The customer's link bolts to this part, which passes a servo's torque on from the output shaft. Measure from the front face of the shaft's bearing, outward.

- Shaft: spline 4.9 mm over the teeth and 4.1 mm at the roots, 17 teeth on a pitch of 18 with one left out, ending at 2.7 mm; M2 thread in its end.
- Screw: washer head 6.0 mm across, 0.9 mm high.
- Bearing: 8 mm outside, open balls; only its inner ring, 5.9 mm across, turns.
- Case: face at 0.7 mm, with a 7.2 mm hole round the shaft.
- Link: flat, at 3.7 mm, on six 2 mm thread-forming screws on a 10.5 mm circle, one in line with the missing tooth. Nothing may stand above that face.
- Case screws sit in recesses that begin 7.4 mm from the axis and must stay reachable.
- Peak torque 0.6 N m, both ways, without play.
- The zero must be visible. 50,000 a year.

At 0.6 N m the spline carries 0.6 / 0.00225 = 267 N. Spread over 17 teeth, 0.4 mm deep and about 2.5 mm long, that is 16 MPa, which PA6-GF30 bears. Injection moulding forms the spline, the holes and the zero mark in one shot, and the plastic takes thread-forming screws directly.

The disc is 14 mm across, so it stays clear of the case screws. At 2.7 mm thick it leaves 0.3 mm to the case, and its six 1.7 mm holes go right through.

A 5.9 mm foot stands on the bearing's inner ring only. Just above it the hub widens to 6.9 mm and shields the open balls, with 0.15 mm to the case's hole.

The spline is moulded 0.03 mm tight, so that reversals find no play, and the screw holds the horn on. The screw's head sits in a 6.4 mm recess, 0.9 mm deep. The present 0.9 mm head ends flush and leaves nothing for tolerance: a head 0.05 mm too high, or a recess as much too shallow, would lift the link off the face. The recess can't go deeper, as its floor is only 0.1 mm above the shaft's end, so the screw's designer must bring the head down to 0.8 mm at most before the horn is made. Even the highest then ends 0.1 mm under the face, and still 0.05 mm under it in a recess 0.05 mm too shallow. A small dot marks the zero.

The part in FreeCAD (millimetres):

```python
"""Horn. The spline runs right through. The hub stands on the front bearing's inner ring, and shields its balls.
The part's z = 0 is that bearing's front face, and +z points outward; the depths among the constants count from the servo's rear face, 22.3 mm behind it."""

import math
import FreeCAD as App
import Part
from FreeCAD import Vector

MOUNT_HOLE = 1.7
LEAD_IN = 0.3
CLEAR = 0.1
FRONT_Z, DEPTH = 23.0, 26.0  # gear cover's face and horn's face
DISC_D, DISC_EDGE = 14, 0.25
DISC_HOLES, DISC_CIRCLE = 6, 10.5
DISC_GAP, HORN_HUB_D, HORN_RECESS, HORN_GRIP = 0.3, 6.9, 6.4, 0.03  # a light press on the spline, and the screw holds the horn
INDEX_MARK = (0.8, 0.2)  # a dot at the horn's zero
OUTPUT_BEARING = (5, 8, 2, 0.8, 13)  # MR85: bore, outside, width, ball, balls
FRONT_BEARING_Z = 20.3
OUTPUT_FRONT_Z = 25.0
HORN_SEAT_Z = OUTPUT_FRONT_Z + CLEAR  # the screw's head draws the horn down, and stays off the shaft's end; it must be 0.8 high at most, to stay under the horn's face
OUTPUT_HUB_D = 5.9
SPLINE_TEETH, SPLINE_D, SPLINE_ROOT = 18, 4.9, 4.1  # one tooth is left out, so that the horn fits only at its zero


def polar(radius, angle, about=(0, 0)):
    return about[0] + radius * math.cos(math.radians(angle)), about[1] + radius * math.sin(math.radians(angle))


OUTPUT_AT = (0, 0)
HORN_Z = FRONT_BEARING_Z + OUTPUT_BEARING[2]


def spline_outline(play=0.0):
    """The tooth on -y is left out."""
    step = 360 / SPLINE_TEETH
    corners = [polar((d + play) / 2, (k + share) * step - 90) for k in range(1, SPLINE_TEETH)
               for d, share in ((SPLINE_ROOT, -0.4), (SPLINE_D, -0.1), (SPLINE_D, 0.1), (SPLINE_ROOT, 0.4))]
    corners.append(polar((SPLINE_ROOT + play) / 2, -90))
    points = [Vector(x, y, 0) for x, y in corners]
    return Part.Face(Part.makePolygon(points + points[:1]))


def disc_holes_at():
    return [polar(DISC_CIRCLE / 2, 90 + k * 360 / DISC_HOLES) for k in range(DISC_HOLES)]


def mouth(at, diameter, z, inward, size=LEAD_IN):
    """The cone that chamfers a hole's mouth at height z; inward is 1 if the hole runs from there toward +z."""
    return Part.makeCone(diameter / 2 + size, diameter / 2, size, Vector(*at, z), Vector(0, 0, inward))


back, face = FRONT_Z + DISC_GAP - HORN_Z, DEPTH - HORN_Z

horn = Part.makeCylinder(DISC_D / 2, face - back, Vector(0, 0, back))
horn = horn.makeChamfer(DISC_EDGE, [e for e in horn.Edges if e.CenterOfMass.z > face - 0.01])
horn = horn.multiFuse([
    Part.makeCylinder(HORN_HUB_D / 2, back, Vector(0, 0, 2 * CLEAR)),
    Part.makeCylinder(OUTPUT_HUB_D / 2, back),
]).removeSplitter()

horn = horn.cut(spline_outline(-HORN_GRIP).extrude(Vector(0, 0, face)))
# half a step round, the cone's seam lies within a tooth's groove
lead_in = mouth(OUTPUT_AT, SPLINE_ROOT - CLEAR, 0, 1)
horn = horn.cut(lead_in.rotated(Vector(0, 0, 0), Vector(0, 0, 1), 180 / SPLINE_TEETH))

recess = DEPTH - HORN_SEAT_Z
horn = horn.cut(Part.makeCylinder(HORN_RECESS / 2, recess, Vector(0, 0, face - recess)))
for at in disc_holes_at():
    horn = horn.cut(Part.makeCylinder(MOUNT_HOLE / 2, face, Vector(*at, 0)))
mark_at = polar((HORN_RECESS + DISC_CIRCLE - MOUNT_HOLE) / 4, -90)
horn = horn.cut(Part.makeCylinder(INDEX_MARK[0] / 2, INDEX_MARK[1], Vector(*mark_at, face - INDEX_MARK[1])))

result = horn
Part.show(result)
```
